A drone's arm is a thin laminate tube, 30 mm outside and 28 mm inside. Two clamps, each 7 mm wide, grip it near its inner end. Please design the piece that supports the tube from inside there.

Measured from the tube's end, the clamps are centred at 4 and 13 mm. At the same two stations a 3 mm pin rises from below, through the tube wall, and ends 12 mm from the tube's axis. The pins set the arm's length and roll, so your piece must take them.

At peak thrust the arm brings 45 N m to the clamps. If they resist it as a pair, that is 5 kN of shear in the 9 mm between them. A power plug of 15.6 x 8.2 mm and its leads must pass through the middle. Expect damp and pesticide mist. We need 1,200 a year.

The 1 mm tube wall should not carry 5 kN of shear alone, so this is a metal sleeve that takes it. I turn it from 6061-T6, which is light and quick to machine, and have it black anodised, because bare it would corrode in the damp and pesticide mist.

The outside is 27.8 mm, leaving 0.1 mm all round for adhesive in the 28 mm tube. The bore is 24 mm. The plug measures 17.6 mm across its corners, so it passes with room for the leads. The 1.9 mm wall between them has 155 mm² of section, and the peak shear stress is about 2 x 5,000 / 155 = 65 MPa.

The sleeve is 30 mm long and runs 13.5 mm past the outer clamp, so the bare tube starts away from the clamp's edge. A 1 mm flange, flush with the tube at 30 mm, sets the depth. Two 3.1 mm holes, on the underside only, take the pins. The outer rim at the far end and the bore's edges are chamfered 0.5 mm, to enter the tube and spare the leads.

The part in OpenSCAD (millimetres):

```openscad
// Root bush. Bonded into the tube, whose end lies on z = 0 and whose underside is +X. It takes the shear between the two clamps.

$fn = 96;

LEAD_IN = 0.5;
PIN_HOLE = 3.1;
CLAMP_R = [122, 131];
TUBE_D = 30;
TUBE_START = 118;
// inside the tube under its clamps
BUSH_D = 27.8;
BUSH_BORE = 24;
BUSH_L = 30;
BUSH_FLANGE = 1;

ROOT_PINS = [for (r = CLAMP_R) r - TUBE_START];

module bush() {
    rotate_extrude()
        polygon([
            [BUSH_BORE / 2 + LEAD_IN, -BUSH_FLANGE],
            [TUBE_D / 2, -BUSH_FLANGE],
            [TUBE_D / 2, 0],
            [BUSH_D / 2, 0],
            [BUSH_D / 2, BUSH_L - LEAD_IN],
            [BUSH_D / 2 - LEAD_IN, BUSH_L],
            [BUSH_BORE / 2 + LEAD_IN, BUSH_L],
            [BUSH_BORE / 2, BUSH_L - LEAD_IN],
            [BUSH_BORE / 2, LEAD_IN - BUSH_FLANGE]
        ]);
}

difference() {
    bush();
    for (z = ROOT_PINS)
        translate([0, 0, z])
            rotate([0, 90, 0])
                cylinder(d = PIN_HOLE, h = TUBE_D);
}
```
